We need the face of an outdoor garage door keypad. It frames the keys, clamps their mat and carries the cover. Datum in mm: x from centre, y from lower edge, z from wall.

- Rear housing: seam z 15, outline 60x119.5, ends R60, corners R10; lip 1.5 high, 1.35 inside; posts x ±25.4, y 40/104; 2.2x9.5 screws seated at z 12.6.
- Mat: digit caps 11.2x10.8, columns x -14/0/14, rows y 58/72/86 arched R600/280/150; "0" at (-14,44); wide cap x -5.6 to 19.6, y 44; program cap 18.6x8, y 104.2, R55; indicator 4.8x2.8, y 96.3. Cap tops z 25.3. Seal bead z 23, squeezed 1. Base top z 19.9, to be pressed 0.25 at x ±20.4, y 51/93, where ledges of the rear housing carry the circuit board under it.
- Cover: 4 mm pins, tips 36.8 apart, cheeks 40.2 apart, axis y 137.5, z 19; detent ribs 0.9 high; shut floor z 26; opens 182.7°.
- Battery door: seam y 33, leaning 3°; sprung barb 16.2 wide, z 17 to 17.9.

-20 to 60 °C, full sun; 300,000 a year.

ASA stands the sun, and injection moulding suits this shape: the openings and bosses lie in the line of draw, and side cores form the hinge sockets and the latch window.

The key panel is 2 mm thick with its back at z 22, which gives the bead its 1 mm of squeeze. A wall under its lower edge keeps it flat on the seal. The panel is sunk 2 mm behind a ridge at z 26, where the cover can rest clear of the caps. Openings leave 0.25 mm round each cap.

The hinge tongue is 39.6 mm wide, 0.3 mm clear of each cheek, and cored from behind. Each pin overlaps it by 1.4 mm, so its side walls are slit into arms 18.5 mm long and 2 mm thick. They strain 1.5 x 2 x 1.4 / 18.5² = 1.2%, below a yield near 2%. Two grooves in each arm take the cover's rib, one open and one shut.

The bosses have 1.8 mm pilots.

The part in FreeCAD (millimetres):

```python
"""Front housing."""

import math

import FreeCAD as App
import Part
from FreeCAD import Vector

WIDTH, LENGTH, BOW, CORNER = 60, 119.5, 60, 10
DEPTH, SEAM_Z, BEVEL_Z, PANEL_Z = 26, 15, 23.5, 24  # depths
WALL, DRAFT = 2, 0.6
CEILING = PANEL_Z - WALL
FLANK, RIDGE_OUT, RIDGE_IN, PANEL_IN = 1.2, 5, 6.3, 8.3  # creases of the face, in from the outline
DOOR_Y = 33
DOOR_LEAN = 3
BRACE_Y = 34  # back of the wall under the lower edge of the panel
LAP_IN, LAP_H, LAP_PLAY = 1.35, 1.5, 0.15  # lap joint of the housings
TONGUE_W, NOSE_R, PIVOT_Y, PIVOT_Z = 39.6, 6, 137.5, 19
PIN_D = 4
SOCKET_D = 4.2
TONGUE_RIB_X = 7
SOCKET_ARM_Y, SOCKET_ARM_R, SOCKET_SLIT = 119, 3.7, 1.2  # each side wall of the tongue is a spring arm: its root, its end round the socket
DETENT_L, DETENT_H, DETENT_CREST, DETENT_FLANK = 4.5, 0.9, 0.5, 50  # it holds the open cover with about 65 N mm
LEAN = 2.5  # the open cover stands so far past upright
SHUT = 180.2 + LEAN  # its floor then lies on the ridge of the door
CHEEK_X = 20.1
PITCH, KEY_W, KEY_H, KEY_R, KEY_PLAY, ROW_Y = 14, 11.2, 10.8, 1.6, 0.25, 44
ROW_ARCH = (0, 600, 280, 150)
KEYS = {str(7 - 3 * row + column): ((column - 1) * PITCH - KEY_W / 2, (column - 1) * PITCH + KEY_W / 2, ROW_Y + (row + 1) * PITCH, KEY_H, ROW_ARCH[row + 1])
        for row in (2, 1, 0) for column in range(3)}
KEYS |= {"0": (-PITCH - KEY_W / 2, -PITCH + KEY_W / 2, ROW_Y, KEY_H, 0),
         "up-down": (-KEY_W / 2, PITCH + KEY_W / 2, ROW_Y, KEY_H, 0),
         "program": (-9.3, 9.3, 104.2, 8, 55)}
LAMP_Y, LAMP, LAMP_DISH = 96.3, (2.4, 1.4), (4.2, 2.7)  # half axes
FENCE_IN = 7.2
BOARD_Z = 16.6
BOARD_T = 1.6
MAT_Z = BOARD_Z + BOARD_T
MAT_T = 1.7
LEDGE_YS = (51, 65, 79, 93)
STUD_X, STUD_D, STUD_SQUEEZE = 20.4, 1.3, 0.25
SCREWS = [(side * 25.4, y) for y in (40, 104) for side in (-1, 1)]
SCREW_L = 9.5
SCREW_PILOT = 1.8
SCREW_SEAT = 12.6
BOSS_D = 4.6
LEAD_IN = 0.7
LATCH_W = 16.2
LATCH_Z = 17.9
LATCH_T = 1.3
LATCH_LIFT = 1.2

ORIGIN, X_AXIS = Vector(0, 0, 0), Vector(1, 0, 0)


def slope(height, angle=DRAFT):
    return height * math.tan(math.radians(angle))


def wire(*curves):
    return Part.Wire([curve.toShape() for curve in curves])


def plan(width, low, high, inset, z):
    """Straight sides, two bowed ends (apex, bow, corner) and round corners, drawn in by inset."""
    half, halves = width / 2 - inset, []
    for (apex, bow, corner), way in ((low, -1), (high, 1)):
        hub, x = Vector(0, apex - way * bow, z), width / 2 - corner
        centre = hub + Vector(x, way * ((bow - corner) ** 2 - x ** 2) ** 0.5, 0)
        outward = (centre - hub).normalize()
        bend = centre + (outward + X_AXIS).normalize() * (corner - inset)
        halves.append((hub + outward * (bow - inset), bend, Vector(half, centre.y, z), Vector(0, apex - way * inset, z)))
    (a, ab, b, bottom), (d, cd, c, top) = halves
    flip = lambda p: Vector(-p.x, p.y, p.z)
    return wire(
        Part.Arc(flip(a), bottom, a),
        Part.Arc(a, ab, b),
        Part.LineSegment(b, c),
        Part.Arc(c, cd, d),
        Part.Arc(d, top, flip(d)),
        Part.Arc(flip(d), flip(cd), flip(c)),
        Part.LineSegment(flip(c), flip(b)),
        Part.Arc(flip(b), flip(ab), flip(a)),
    )


def body_plan(inset, z):
    return plan(WIDTH, (0, BOW, CORNER), (LENGTH, BOW, CORNER), inset, z)


def stack(*sections, blends=()):
    """A ruled loft through the sections; blends: (height, radius) of the creases that are rounded."""
    part = Part.makeLoft(list(sections), True, True)
    for z, radius in blends:
        crease = [e for e in part.Edges if all(abs(p.z - z) < 1e-4 for p in e.discretize(3))]
        part = part.makeFillet(radius, crease)
    return part


def block(x0, x1, y0, y1, z0, z1):
    """A rib or pocket of these sizes at z0, drafted toward z1."""
    a, b, height = abs(x1 - x0) / 2, abs(y1 - y0) / 2, abs(z1 - z0)
    inset = slope(height)
    part = Part.makeWedge(-a, 0, -b, inset - b, inset - a, a, height, b, b - inset, a - inset)
    part = part.rotated(ORIGIN, X_AXIS, 90 if z1 > z0 else -90)
    return part.translated(Vector((x0 + x1) / 2, (y0 + y1) / 2, z0))


def along(x0, x1, y0, y1, z0, z1):
    """A pocket of these sizes at y0 that widens toward y1, for a side core."""
    grow = slope(abs(y1 - y0))
    return block(x0 - grow, x1 + grow, -z1 - grow, -z0 + grow, y1, y0).rotated(ORIGIN, X_AXIS, -90)


def post(d, z0, z1):
    """A round post or hole of diameter d at z0, drafted toward z1."""
    height = abs(z1 - z0)
    way = Vector(0, 0, 1 if z1 > z0 else -1)
    return Part.makeCone(d / 2, d / 2 - slope(height), height, Vector(0, 0, z0), way)


def across(width, *points):
    """A side profile of (y, z) points, extruded to both sides."""
    corners = [Vector(-width / 2, y, z) for y, z in points]
    return Part.Face(Part.makePolygon(corners + corners[:1])).extrude(Vector(width, 0, 0))


def prism(z0, z1, *points):
    """A plan of (x, y) points between two heights."""
    corners = [Vector(x, y, z0) for x, y in points]
    return Part.Face(Part.makePolygon(corners + corners[:1])).extrude(Vector(0, 0, z1 - z0))


def both(shape):
    return shape.fuse(Part.Compound([shape]).mirror(ORIGIN, X_AXIS))


def round_nose(part, radius):
    """Rounds the far edge of the top."""
    edge = max(part.Edges, key=lambda e: (round(e.CenterOfMass.z, 4), e.CenterOfMass.y))
    return part.makeFillet(radius, [edge])


def door_side():
    """All that lies above the seam between the front housing and the door."""
    space = Part.makeBox(300, 300, 300, Vector(-150, 0, -150))
    return space.rotated(ORIGIN, X_AXIS, -DOOR_LEAN).translated(Vector(0, DOOR_Y, PANEL_Z))


def key_plan(key, grow, z):
    x0, x1, y, height, arch = key
    x0, x1, half, radius = x0 - grow, x1 + grow, height / 2 + grow, KEY_R + grow
    middle = (x0 + x1) / 2

    def corner(x, side, way):
        """Three points of a round corner, from the straight side to the upper or lower edge."""
        centre = Vector(x - side * radius, y + way * (half - radius), z)
        outward = Vector(0, way, 0)
        if arch:
            hub = Vector(0, y - arch, z)
            centre.y = hub.y + ((arch + way * (half - radius)) ** 2 - centre.x ** 2) ** 0.5
            outward = (centre - hub).normalize() * way
        sideways = Vector(side, 0, 0)
        return centre + sideways * radius, centre + (outward + sideways).normalize() * radius, centre + outward * radius

    def edge(start, end, way):
        if arch:
            return Part.Arc(start, Vector(middle, y - arch + ((arch + way * half) ** 2 - middle ** 2) ** 0.5, z), end)
        return Part.LineSegment(start, end)

    a, ab, b = corner(x0, -1, -1)
    d, cd, c = corner(x1, 1, -1)
    e, ef, f = corner(x1, 1, 1)
    h, gh, g = corner(x0, -1, 1)
    return wire(
        Part.Arc(a, ab, b),
        edge(b, c, -1),
        Part.Arc(c, cd, d),
        Part.LineSegment(d, e),
        Part.Arc(e, ef, f),
        edge(f, g, 1),
        Part.Arc(g, gh, h),
        Part.LineSegment(h, a),
    )


def oval(axes, grow, z):
    return wire(Part.Ellipse(Vector(0, LAMP_Y, z), axes[0] + grow, axes[1] + grow))


def face_form():
    """The outside that the front housing and the door share: flank, bevel, ridge, sunken panel, and the tongue."""
    tongue = block(-TONGUE_W / 2, TONGUE_W / 2, LENGTH - 2 * PANEL_IN, PIVOT_Y + NOSE_R, SEAM_Z, DEPTH)
    tongue = round_nose(tongue, NOSE_R)
    form = stack(body_plan(0, SEAM_Z), body_plan(FLANK, BEVEL_Z), body_plan(RIDGE_OUT, DEPTH), blends=[(BEVEL_Z, 1.5), (DEPTH, 2)])
    form = form.fuse(tongue).removeSplitter()
    form = form.cut(stack(body_plan(PANEL_IN, PANEL_Z), body_plan(RIDGE_IN, DEPTH), blends=[(PANEL_Z, 1.5)]))
    ridge = max(form.Faces, key=lambda f: f.CenterOfMass.z)
    rim = min(ridge.Wires, key=lambda w: w.Length)
    return form.makeFillet(1, rim.Edges)


def face_room():
    """The hollow behind the face, with a groove under the ridge that keeps the wall even"""
    groove = DEPTH - WALL - 0.3
    return stack(body_plan(WALL, SEAM_Z), body_plan(WALL + 1, BEVEL_Z - 1.2), body_plan(RIDGE_OUT, groove)).cut(
        stack(body_plan(FENCE_IN, CEILING), body_plan(RIDGE_IN - 0.5, groove))
    )


def front_form():
    form = face_form().common(door_side())
    for key in KEYS.values():
        form = form.cut(stack(key_plan(key, KEY_PLAY, CEILING), key_plan(key, KEY_PLAY + 0.05, PANEL_Z)))
    return form.cut(stack(oval(LAMP, 0.1, CEILING), oval(LAMP, 0.15, PANEL_Z - 0.6), oval(LAMP_DISH, 0, PANEL_Z)))


def latch_window(end):
    """The door's barb rides up its sloping sill and drops behind it; its top stops the latch arm"""
    half, sill, foot = LATCH_W / 2 + 0.5, LATCH_Z - 0.1, DOOR_Y - 0.6
    ramp = across(2 * half, (BRACE_Y - 0.4, sill), (foot, sill - 0.7), (end, sill - 0.7 - slope(foot - end)), (end, sill))
    return along(-half, half, BRACE_Y, end, sill, LATCH_Z + LATCH_T + LATCH_LIFT).fuse(ramp)


def detent(play=0):
    """A V rib beside the cover's pin. It drops into one groove of the socket arm when open, and into another when shut"""
    crest, root = CHEEK_X - DETENT_H - play, CHEEK_X + 0.2
    foot = DETENT_CREST / 2 + slope(root - crest, 90 - DETENT_FLANK)
    points = (crest, -DETENT_CREST / 2), (root, -foot), (root, foot), (crest, DETENT_CREST / 2)
    return prism(1, DETENT_L + 5 * play, *points).rotated(ORIGIN, X_AXIS, 90)


def socket_cuts(end):
    """The socket and the slit that frees its arm, from inside the tongue out to end"""
    middle, inside = SOCKET_ARM_R + SOCKET_SLIT / 2, TONGUE_W / 2 - WALL - 0.5
    half, bend = SOCKET_SLIT / 2, 2.8
    y, z = PIVOT_Y + middle, PIVOT_Z + middle
    at = lambda y, z: Vector(inside, y, z)
    hub, diagonal = at(y - bend, z - bend), Vector(0, 1, 1).normalize()
    outline = wire(
        Part.LineSegment(at(SOCKET_ARM_Y, z + half), at(y - bend, z + half)),
        Part.Arc(at(y - bend, z + half), hub + diagonal * (bend + half), at(y + half, z - bend)),
        Part.LineSegment(at(y + half, z - bend), at(y + half, SEAM_Z)),
        Part.LineSegment(at(y + half, SEAM_Z), at(y - half, SEAM_Z)),
        Part.LineSegment(at(y - half, SEAM_Z), at(y - half, z - bend)),
        Part.Arc(at(y - half, z - bend), hub + diagonal * (bend - half), at(y - bend, z - half)),
        Part.LineSegment(at(y - bend, z - half), at(SOCKET_ARM_Y, z - half)),
        Part.Arc(at(SOCKET_ARM_Y, z - half), at(SOCKET_ARM_Y - half, z), at(SOCKET_ARM_Y, z + half)),
    )
    slit = Part.Face(outline).extrude(Vector(end - inside, 0, 0))
    return slit.fuse(Part.makeCylinder(SOCKET_D / 2, end - inside, at(PIVOT_Y, PIVOT_Z), X_AXIS))


# the tongue is cored from behind
inside = TONGUE_W / 2 - WALL
hollow = block(-inside, inside, LENGTH - PANEL_IN, PIVOT_Y + NOSE_R - WALL, SEAM_Z, DEPTH - WALL)
hollow = round_nose(hollow, NOSE_R - WALL)
hollow = hollow.cut(stack(body_plan(0, SEAM_Z), body_plan(-slope(DEPTH - SEAM_Z), DEPTH)))
hollow = hollow.cut(both(block(TONGUE_RIB_X - 0.6, TONGUE_RIB_X + 0.6, LENGTH - PANEL_IN, PIVOT_Y + NOSE_R, DEPTH - WALL, SEAM_Z)))

room = face_room().fuse(stack(body_plan(LAP_IN - LAP_PLAY, SEAM_Z), body_plan(LAP_IN - LAP_PLAY + 0.05, SEAM_Z + LAP_H + 0.2)))
for x, y in SCREWS:  # bosses, each tied to the wall
    room = room.cut(post(BOSS_D + 0.2, DEPTH, SEAM_Z).translated(Vector(x, y, 0)))
    room = room.cut(block(x, x * 1.15, y - 1.7, y + 1.7, DEPTH, SEAM_Z + LAP_H + 0.2))
room = room.cut(block(-WIDTH / 2, WIDTH / 2, DOOR_Y - 2, BRACE_Y, DEPTH, SEAM_Z))  # this wall keeps the panel flat on the seal

housing = front_form().cut(room).cut(hollow).cut(latch_window(DOOR_Y - 2))
for x, y in SCREWS:  # pilots for thread-forming screws
    housing = housing.cut(post(SCREW_PILOT, SEAM_Z, SCREW_SEAT + SCREW_L + 0.7).translated(Vector(x, y, 0)))
for y in LEDGE_YS[::3]:  # studs press the mat, and with it the board, on to the ledges
    for side in (-1, 1):
        housing = housing.fuse(post(STUD_D, CEILING, MAT_Z + MAT_T - STUD_SQUEEZE).translated(Vector(side * STUD_X, y, 0)))
housing = housing.cut(both(socket_cuts(TONGUE_W)))
for turn in (0, SHUT):
    groove = detent(0.05).rotated(ORIGIN, X_AXIS, turn - LEAN).translated(Vector(0, PIVOT_Y, PIVOT_Z))
    housing = housing.cut(both(groove))
ramp = prism(-PIN_D / 2 - 0.5, PIN_D / 2 + 0.5, (TONGUE_W / 2 - LEAD_IN, 0), (TONGUE_W / 2 + LEAD_IN, 0), (TONGUE_W / 2 + LEAD_IN, 3 * LEAD_IN))
ramp = ramp.rotated(ORIGIN, X_AXIS, 90).translated(Vector(0, PIVOT_Y, SEAM_Z))
housing = housing.cut(both(ramp))  # leads the pins in

result = housing.removeSplitter()
Part.show(result)
```
